Body of a robot's shoulder joint, carrying the next link at its side. Datum: crossing of joint axis Z and side axis X.
1. Gear and, behind it, a 3.5 mm bearing plate, both 79.99 mm across, enter from the end at z −61.5; the plate stops at z −29.5; twelve M3 on a 74 mm circle, first at 15°. A lip seal, 80 × 4 mm, sits in the same bore from z −61.
2. Stator core 63.96 mm, z −23.5 to 1.5; windings 5 mm longer each way.
3. Rear bearing 24 × 5 mm from z 7.5, then a 0.8 mm washer.
4. Brake on z 15.5: pilot 19.95; M2.5 on 42 mm at 30°, 150°, 270°. Pillars: M2.5 on 66 mm at 75°, 195°, 315°.
5. Side link: spigot 79.96, end at x 49.5; twelve radial M3 at x 55.85, first 22.5° from +Z toward −Y; 3 mm pin at y −36.5. A 1 mm O-ring lies in the corner at x 49.5, and a rubber band, in a seat 1.2 mm deep, covers the screws from x 50.5.
6. Cap meets the rim on the plane z = 38.5 + 0.466x.
7. Wires pass from the side to the rear; so does the motor's 3 mm lead from the windings, at 112°, 30.5 mm from Z.
8. Peak 70 N m; IP65; 1,000 a year.

A T milled from solid would be mostly chips. At 1,000 a year a gravity die with steel cores pays, and A356 can be hardened to T6 before machining.

Outside are two equal cylinders, 90.6 mm across, with a broad blend between them. The gear, stator and bearing seats step down from 80 to 64 to 24 mm, all open to the front, so they are bored in one chucking and share one axis. A 1 mm step stops the stator. An 8 mm web carries the bearing in front and the brake behind.

The wall is 3 mm round the rear room. A cast pocket behind the side port, drafted 2°, leaves 2.5 mm round the gear and 3.5 mm round the stator, and lets the wires up to the rear.

The gear screws share 70 / 0.037 = 1,890 N, about 160 N each, in threads 7.5 mm deep. The slanted rim clears the side port, and opposite it drops to within 2 mm of the brake's seat.

The model, in CadQuery:

```python
"""Housing 17."""

import math
import cadquery as cq

CLEARANCE = {2: 2.2, 2.5: 2.7, 3: 3.2, 6: 6.6}
COUNTERSUNK = 2.24  # head of ISO 10642, in diameters
TAP_ROOM = 1  # thread beyond a screw's tip
DRILL_POINT = 0.3  # in diameters
BAND_WALL = 1.2
RUNNING_GAP = 0.3
SEAT_BACK = 1  # the spigot's face bears this far behind the band
SEAT_WIDTH = 7
SCREW_SINK = 0.15
DOWEL_DEPTH = 4.5
DOWEL_HOLE = 3.2
LEAD_IN = 0.4
SLANT = 25
LIP_OVERLAP = 2
POST_ANGLES = (75, 195, 315)
REAR_WALL = 3
GEAR_INSET = 2
SPLINE_WIDTH = 6
PLATE = 3.5
REAR_BEARING = (15, 24, 5)
WAVE_WASHER = 0.8
WEB, WEB_HOLE = 8, 20
BRAKE_ANGLES = (30, 150, 270)
AIR_GAP = 0.5
LOWER_STUD = 5
MOTOR_LEAD = 112
LEAD_HOLE = 4.5

# The origin is where the axes of the T cross; +Z runs to the cap, +X out of the side port.
d = 90.6
front = 61.5  # to the output end
rear = 77.5  # to the cap's end
seam = 36.5  # to the cap's edge, on the axis
port = 50.5  # to the port's band
band = 10.5
blend = 5
post_r = 33
spigot = 80
screw = 3
radial_screws = 12
gear_d = 80
gear_length = 26.5
fixed_circle = 74
fixed_screws = 12
fixed_length = 30
stator_d = 64
stack = 25
winding = 5
brake_d = 48
lead_r = 30.5

r = d / 2
gear_z = GEAR_INSET - front
gear_back = gear_z + gear_length
ring_z = gear_z + SPLINE_WIDTH + AIR_GAP
shoulder_z = gear_back + PLATE
stack_z = shoulder_z + 1 + winding
web_z = stack_z + stack + winding + 1
deck_z = web_z + WEB
sleeve_r = max(stator_d / 2 + 3, post_r + 2.5)
brake_circle = brake_d - 6
fixed_thread = ring_z + fixed_length - shoulder_z + TAP_ROOM
collar_r = r - BAND_WALL
radial_z = band / 2 + 0.1
dowel_y = (spigot - SEAT_WIDTH) / 2

PORT_DRAFT, PORT_STEP = 2, 2.5  # the cast pocket behind a port


def spread(count, first=0):
    return [first + k * 360 / count for k in range(count)]


def polar(radius, angle):
    return radius * math.cos(math.radians(angle)), radius * math.sin(math.radians(angle))


def tan(angle):
    return math.tan(math.radians(angle))


def pins(radius, angles, z, diameter, length):
    """Cylinders on a circle, from z along the axis."""
    places = [polar(radius, a) for a in angles]
    return cq.Workplane("XY", origin=(0, 0, z)).pushPoints(places).circle(diameter / 2).extrude(length)


def socket_cut():
    """What is cut from a solid end to make the collar of a coupling: band seat, bore, countersunk holes and dowel hole."""
    end, bore = band - RUNNING_GAP, spigot / 2
    cut = (
        cq.Workplane("XZ")
        .polyline([
            (collar_r, 0), (collar_r, end - 0.2), (collar_r - 0.2, end),
            (bore + LEAD_IN, end), (bore, end - LEAD_IN), (bore, -SEAT_BACK),
            (0, -SEAT_BACK), (0, band + 5), (r + 1, band + 5), (r + 1, 0),
        ])
        .close()
        .revolve()
    )
    dowel = (
        cq.Workplane("XY", origin=(0, dowel_y, -SEAT_BACK))
        .circle(DOWEL_HOLE / 2)
        .extrude(-DOWEL_DEPTH)
    )
    cut = cut.union(dowel)
    sink = countersink()
    for angle in spread(radial_screws, 90 - 90 / radial_screws):
        cut = cut.union(sink.rotate((0, 0, 0), (0, 0, 1), angle))
    return cut


def countersink():
    head, hole = COUNTERSUNK * screw / 2 + 2 * SCREW_SINK, CLEARANCE[screw] / 2
    top = collar_r + SCREW_SINK
    bottom = top - (collar_r - spigot / 2 + 0.5)
    return (
        cq.Workplane("XZ", origin=(0, 0, radial_z))
        .polyline([(bottom, 0), (top, 0), (top, head), (top - (head - hole), hole), (bottom, hole)])
        .close()
        .revolve(360, (0, 0), (1, 0))
    )


def tee(spare=10):
    """The outside of a module, too long at its three ends: two equal cylinders, and a blend that is broadest half way round."""
    bottom, top, side = -front - spare, rear + spare, port + band + spare
    sections = []
    for angle in range(-88, 89, 8):
        w, y = polar(r, angle)
        crotch = blend * (1 + 1.4 * math.sin(math.radians(2 * angle)) ** 2)
        sections.append(
            cq.Workplane("XZ")
            .workplane(offset=y)
            .moveTo(-w, bottom)
            .lineTo(w, bottom)
            .lineTo(w, -w - crotch)
            .tangentArcPoint((crotch, crotch))
            .lineTo(side, -w)
            .lineTo(side, w)
            .lineTo(w + crotch, w)
            .tangentArcPoint((-crotch, crotch))
            .lineTo(w, top)
            .lineTo(-w, top)
            .close()
            .val()
        )
    return cq.Workplane(obj=cq.Solid.makeLoft(sections))


def housing_bore():
    """Gear seat, stator seat, winding room, rear bearing seat and the room under the cap."""
    gear, stator, bearing = gear_d / 2, stator_d / 2, REAR_BEARING[1] / 2
    stack_end, bearing_end = stack_z + stack, web_z + REAR_BEARING[2] + WAVE_WASHER
    return (
        cq.Workplane("XZ")
        .polyline([
            (gear + LEAD_IN, -front - 1), (gear + LEAD_IN, -front), (gear, -front + LEAD_IN),
            (gear, shoulder_z), (stator + 0.3, shoulder_z), (stator, shoulder_z + 0.3),
            (stator, stack_end), (stator - 1, stack_end), (stator - 1, web_z),
            (bearing + 0.3, web_z), (bearing, web_z + 0.3), (bearing, bearing_end),
            (WEB_HOLE / 2, bearing_end), (WEB_HOLE / 2, deck_z),
            (r - REAR_WALL, deck_z), (r - REAR_WALL, rear),
            (0, rear), (0, -front - 1),
        ])
        .close()
        .revolve()
    )


def port_pocket():
    """The cast pocket behind the port. It follows the motor's sleeve, and opens into the room under the cap for the harness."""
    mouth, step = spigot / 2 - SEAT_WIDTH, shoulder_z + fixed_thread + 3.5
    pocket = cq.Solid.makeCone(
        mouth - port * tan(PORT_DRAFT), mouth, port, cq.Vector(0, 0, 0), cq.Vector(1, 0, 0)
    )
    sleeve = (
        cq.Workplane("XZ")
        .polyline([
            (0, -r), (gear_d / 2 + PORT_STEP, -r), (gear_d / 2 + PORT_STEP, step - 1),
            (sleeve_r, step), (sleeve_r, r), (0, r),
        ])
        .close()
        .revolve()
        .edges("%CIRCLE and (not (<Z or >Z))")
        .fillet(1.5)
    )
    return cq.Workplane(obj=pocket).cut(sleeve)


# the three ends, the cap's along its slanted edge
port_end, lip = port + band, seam + LIP_OVERLAP
ends = (
    cq.Workplane("XZ")
    .polyline([
        (-d, -front), (port_end, -front),
        (port_end, lip + port_end * tan(SLANT)), (-d, lip - d * tan(SLANT)),
    ])
    .close()
    .extrude(d, both=True)
)

# turns +Z out of the side port
PORT = cq.Location(cq.Plane(origin=(port, 0, 0), xDir=(0, 0, 1), normal=(1, 0, 0)))
socket = cq.Workplane(obj=socket_cut().val().moved(PORT))

lead_hole = (
    cq.Workplane("XZ", origin=(*polar(lead_r, MOTOR_LEAD), web_z - 1))
    .polyline([(0, -DRILL_POINT * LEAD_HOLE), (LEAD_HOLE / 2, 0), (LEAD_HOLE / 2, WEB + 1), (0, WEB + 1)])
    .close()
    .revolve()
)

fixed_angles = spread(fixed_screws, 180 / fixed_screws)

housing = (
    tee()
    .intersect(ends)
    .cut(housing_bore())
    .cut(port_pocket())
    .cut(socket)
    .cut(pins(fixed_circle / 2, fixed_angles, shoulder_z, screw, fixed_thread))
    .cut(pins(brake_circle / 2, BRAKE_ANGLES, deck_z, 2.5, -WEB))
    .cut(pins(post_r, POST_ANGLES, deck_z, 2.5, -(LOWER_STUD + 0.7)))
    .cut(lead_hole)
)

result = housing
```
